A tracked mower's deck hangs on cranks that swing on 12 mm clevis pins, and each pin is held at one end only, in the machine's 4.76 mm steel side wall. Design the piece that holds the pin there; the wall can be cut to suit it. Measured inward from the wall's outer face, the crank's hub begins at 32.8 mm and the middle of its bush lies at 46.4 mm. The pin's head rests on the outer face. If one corner of the deck jams while both actuators push, the bush loads the pin with about 3.5 kN across its axis. The pin must slide out for service, in mud and wet grass. We need 1,600 a year.

The wall alone is too thin to hold the pin. The load would act about 42 mm from its inner face: 3,500 × 42 = 147 N m, or some 870 MPa in a 12 mm pin. The socket therefore runs inward to 32 mm from the outer face, 0.8 mm short of the crank's hub. The lever falls to about 15 mm and the stress to about 310 MPa, which a cold-drawn pin can take. The wall still sees about 154 N m in a jam, and alone it would bend for good: round the 25 mm shoulder the stress would be 3 × 154,000 / (π × 12.5 × 4.76²), or about 520 MPa, and S235 yields at 235 MPa. I therefore ask the wall's designer for an S235 disc round each socket, 64 mm across and 8 mm thick with a 20.3 mm hole, welded all round to the wall's inner face. The spigot passes through both, and the shoulder is welded to the disc; the socket still ends at 32 mm. That brings the wall down to 3 × 154,000 / (π × 32 × 4.76²), or about 200 MPa, at the disc's edge, still to be tested in a jam. The sum takes the wall to run on all round, but at the front pivots its lower edge passes only 4.5 mm below the disc, so the test belongs there.

It is turned from S235 bar, because it is welded in and free-cutting steel welds badly. A 20 mm spigot, 12.76 mm long, fills the thickness of wall and disc, and the 25 mm shoulder behind it sets the depth and squares the socket to the disc. The bore is 12.1 mm, which lets the pin slide but leaves little tilt over 32 mm. Both ends have 0.5 mm chamfers, so the pin enters easily.

The model, in CadQuery:

```python
"""Pivot socket. Holds a pivot pin in the side wall"""

import cadquery as cq

PLATE = 4.76
DISC_T = 8  # backing disc, welded to the wall's inner face
WALL_X = 325
WALL_IN = WALL_X - PLATE
RAIL_W = 32
RAIL_IN = WALL_X - RAIL_W
BOSS_D = 25
BOSS_SPIGOT = 20
PIVOT_D = 12
SOCKET_L = WALL_IN - RAIL_IN

spigot = PLATE + DISC_T  # passes through wall and disc
length = PLATE + SOCKET_L
bore = PIVOT_D + 0.1

boss = (
    cq.Workplane("XY")
    .circle(BOSS_SPIGOT / 2)
    .extrude(spigot)
    .faces(">Z")
    .workplane()
    .circle(BOSS_D / 2)
    .extrude(length - spigot)
    .faces(">Z")
    .workplane()
    .hole(bore)
    .faces("<Z or >Z")
    .edges()
    .chamfer(0.5)
)

result = boss
```
